A spray rod hangs below each motor of a drone on a rubber buffer. This part joins the buffer to the motor's clamp. Datum: the clamp's flat underside; depths run down.

- The clamp has four M3 threads at (±10, ±10), reached from below by button-head screws.
- The buffer is 20 mm across. Its top plate sits 11 mm down, with an M5 stud that rises 10 mm.
- The rod carries a hose elbow that must face the drone's body, so the buffer must be turned to any angle and then locked with an M5 self-locking nut, 8 mm across flats and 6.2 mm high.
- Load: rod and nozzles weigh about 0.1 kg and see 3 g landings and steady vibration.
- Pesticide drips and a daily rinse.
- 1,200 a year.

The stud can be locked at any angle only if its nut is reached before the part is screwed on. So the nut goes in from the top, into a pocket 14 mm across and 8 mm deep, and the clamp later covers it. The stud's end stays 1 mm below the clamp.

The shape is round throughout, so I turn it from 6061-T6 bar and drill the four holes in a jig. No mould is needed.

A 20 mm barrel matches the buffer and leaves a 3 mm wall round the pocket. The floor under the nut is also 3 mm, with a 5.5 mm hole for the stud. The load is only 0.1 x 9.81 x 3 = 3 N, so these walls are set by handling and the nut's torque.

The flange is 36 mm across and 3 mm thick. At that size the screw heads clear the barrel by 1.3 mm and stay inside the rim. It is tumbled and anodised.

The part in OpenSCAD (millimetres):

```openscad
// Rod flange.

$fn = 96;

// clearance holes, ISO 273 medium
CLEAR_M3 = 3.4;
CLEAR_M5 = 5.5;
PAD_Z = -22;
FLANGE_R = 18;
FLANGE_T = 3;
FLANGE_SCREW = 10;
BUFFER_D = 20;
FLANGE_POCKET = 14;  // the nut in it clamps the buffer once the elbow faces the body
FLANGE_FLOOR = 3;
BUFFER_Z = PAD_Z - 11;
FLANGE_OUTSIDE = [
    [BUFFER_D / 2 - 0.5, BUFFER_Z - PAD_Z],
    [BUFFER_D / 2, BUFFER_Z - PAD_Z + 0.5],
    [BUFFER_D / 2, -FLANGE_T],
    [FLANGE_R - 0.5, -FLANGE_T],
    [FLANGE_R, 0.5 - FLANGE_T],
    [FLANGE_R, 0]
];
eps = 0.01;

module four(x, y) {
    for (sx = [-1, 1], sy = [-1, 1])
        translate([sx * x, sy * y, 0])
            children();
}

// Half section about z, from the outer line with z rising.
module lathe_section(outside) {
    polygon(concat(outside, [[0, outside[len(outside) - 1][1]], [0, outside[0][1]]]));
}

module flange() {
    height = PAD_Z - BUFFER_Z;

    difference() {
        rotate_extrude()
            lathe_section(FLANGE_OUTSIDE);

        translate([0, 0, -height - eps])
            cylinder(d = CLEAR_M5, h = height + 2 * eps);
        translate([0, 0, FLANGE_FLOOR - height])
            cylinder(d = FLANGE_POCKET, h = height - FLANGE_FLOOR + eps);

        four(FLANGE_SCREW, FLANGE_SCREW)
            translate([0, 0, -FLANGE_T - eps])
                cylinder(d = CLEAR_M3, h = FLANGE_T + 2 * eps);
    }
}

flange();
```
